The moving end of a cable chain has to ride along with a gantry's bridge, held out beside and above the bridge's end plate. 100 a year.

Origin on the plate's top, midway between two M3 threads at x ±8, y 0 (mm):
- Plate: flat, x ±32.5, y from −29 on.
- Chain end: stands on a face at z 31, with M3 screws at x 51.5, y −21.5 and 0.5. A wider chain uses y −21.5 and 20.5.
- A cable plug and its loop fill the space above z 14 from x −43 to 20.

The chain tugs with up to 20 N as the bridge reverses. The room is clean and dry. The bracket goes on late, from above, and should need few screws.

The cable leaves only a low space over the plate, while the chain wants a face 31 mm up. A Z of sheet answers both: a flat foot under the cable, a web at x 33 to 36, well outside the plug, and a shelf out to x 72.

It is 3 mm 5052-H32, laser-cut and bent twice with 3 mm inside radii, which needs no special tool for 100 a year. The chain's M3 threads are tapped straight into the shelf; 3 mm gives six turns.

The width is 58 mm, so the outermost thread, at y −21.5, keeps 7.5 mm to the edge and the foot ends level with the plate. Two screws hold it. A 20 N pull upward at the chain bends the foot at the nearer screw: 20 × (51.5 − 8) / (54.6 × 3² / 6) = 11 MPa, a small part of what the sheet bears.

The model, in OpenSCAD:

```openscad
// X chain bracket.

$fn = 96;
eps = 0.01;

CLEAR_3 = 3.4;
TAP_3 = 3;
CLIP = 5.5;  // the clipped corners of all plates
CLIP_R = 2;
CROSS_W = 65;
CHAIN_OFF = 81.5;
END_HOLE_SPAN = 22;
WIDE_HOLE_SPAN = 42;
CHAIN_TAPS = [for (s = [0, END_HOLE_SPAN, WIDE_HOLE_SPAN]) CHAIN_OFF + END_HOLE_SPAN / 2 - s];
SHEET_T = 3;
BEND_R = 3;
STEP_X = 33;
BRACKET_W = 58;
BRACKET_Y = -71;
BRACKET_RISE = 28;
BRACKET_REACH = 72;
BRACKET_SCREWS = [[-8, 0], [8, 0]];
BRACKET_ROW = 51.5;
BRACKET_TAPS = [for (y = CHAIN_TAPS) [BRACKET_ROW, -y - BRACKET_Y]];

function arc(centre, r, from, to, steps = $fn / 4) =
    [for (i = [0:steps]) let (a = from + (to - from) * i / steps) centre + r * [cos(a), sin(a)]];

module drill(points, d, z, depth) {
    for (p = points)
        translate([p[0], p[1], z - eps])
            cylinder(d = d, h = depth + 2 * eps);
}

// A plate from x0 to x1 with clipped, rounded corners.
module clipped_plate(x0, x1, width, clip) {
    offset(r = CLIP_R) offset(delta = -CLIP_R)
        polygon([
            [x0 + clip, -width / 2], [x1 - clip, -width / 2],
            [x1, clip - width / 2], [x1, width / 2 - clip],
            [x1 - clip, width / 2], [x0 + clip, width / 2],
            [x0, width / 2 - clip], [x0, clip - width / 2]
        ]);
}

// The Z section, which runs past both ends of the plate by eps.
module sheet_section(rise, reach) {
    outer = BEND_R + SHEET_T;
    low = [STEP_X - BEND_R, outer];
    high = [STEP_X + outer, rise - BEND_R];
    start = -CROSS_W / 2 - eps;
    end = reach + eps;
    polygon(concat(
        [[start, 0]],
        arc(low, outer, -90, 0),
        arc(high, BEND_R, 180, 90),
        [[end, rise], [end, rise + SHEET_T]],
        arc(high, outer, 90, 180),
        arc(low, BEND_R, 0, -90),
        [[start, SHEET_T]]
    ));
}

// A Z of sheet: its foot lies on z = 0, and its shelf is higher by rise.
module stepped_sheet(rise, reach, width, clip) {
    intersection() {
        rotate([90, 0, 0])
            linear_extrude(width + 2 * eps, center = true)
                sheet_section(rise, reach);
        translate([0, 0, -eps])
            linear_extrude(rise + SHEET_T + 2 * eps)
                clipped_plate(-CROSS_W / 2, reach, width, clip);
    }
}

difference() {
    stepped_sheet(BRACKET_RISE, BRACKET_REACH, BRACKET_W, CLIP);
    drill(BRACKET_SCREWS, CLEAR_3, 0, SHEET_T);
    drill(BRACKET_TAPS, TAP_3, BRACKET_RISE, SHEET_T);
}
```
